- Where two links of a robot arm turn against each other there is a 0.6 mm gap. This part keeps dust and splashes from passing it to the gear.
- Heights are from the face of the link that the output flange is bolted to.
- Flange rim, turning with that link: 109.8 mm across. In its lowest 0.8 mm it steps in to 108.4, and the link's face closes that step from below.
- Housing mouth, on the other link: 113.2 mm bore, from 0.6 to 3.4 mm up, machined aluminium.
- Motion: up to 175° each way, at up to 180°/s, which is 0.18 m/s at the bore.
- Some grease may reach it from inside.
- It is fitted by hand before the link is bolted on, and must not walk out of the gap afterwards.
- Yearly need: 6,000.

The gap needs a light wiper rather than a pressure seal, so one rubber ring does it. NBR stands grease, and compression moulding suits a small closed ring.

The body is a band 3 mm high and 0.9 mm thick that sits on the flange's rim. At the bottom it has an inward foot, 1 mm high, in the rim's 0.8 mm step. Bolting on the link squeezes the foot by a fifth. That seals the static side and holds the ring in place, with no adhesive.

From mid-height a thin lip reaches out to 113.5 mm, against the 113.2 mm bore. It presses by only 0.15 mm on the radius, to keep drag low. The band itself stays 0.8 mm clear of the bore, so only the lip rubs. At 0.18 m/s its heating is slight, though its wear on bare aluminium should be tested.

The part in CadQuery (millimetres):

```python
"""Large seam ring. A band on the output flange's rim, clamped by its foot, with a lip that wipes the housing's mouth."""

import cadquery as cq

WIPER, WIPER_BAND, WIPER_LIP = 3, 0.9, 1.6  # seam ring: height, wall, and reach of its lip past the gear
WIPER_FOOT, WIPER_FOOT_HEIGHT = 0.7, 1  # its foot, squeezed by a fifth under the output flange's rim

gear_r = 55  # size 25 gear
rim_r, wiper_r = gear_r - 0.1, gear_r + WIPER_LIP

foot_r, band_r, tip_r, middle = rim_r - WIPER_FOOT + 0.1, rim_r + WIPER_BAND, wiper_r + 0.15, WIPER / 2
ring = (
    cq.Workplane("XZ")
    .polyline([
        (foot_r, 0), (band_r - 0.1, 0), (band_r, middle), (tip_r, middle), (tip_r, middle + 0.5), (band_r, middle + 0.8), (band_r - 0.1, WIPER),
        (rim_r + 0.2, WIPER), (rim_r, WIPER - 0.2), (rim_r, WIPER_FOOT_HEIGHT), (foot_r, WIPER_FOOT_HEIGHT),
    ])
    .close()
    .revolve(360, (0, 0, 0), (0, 1, 0))
)

result = ring
```
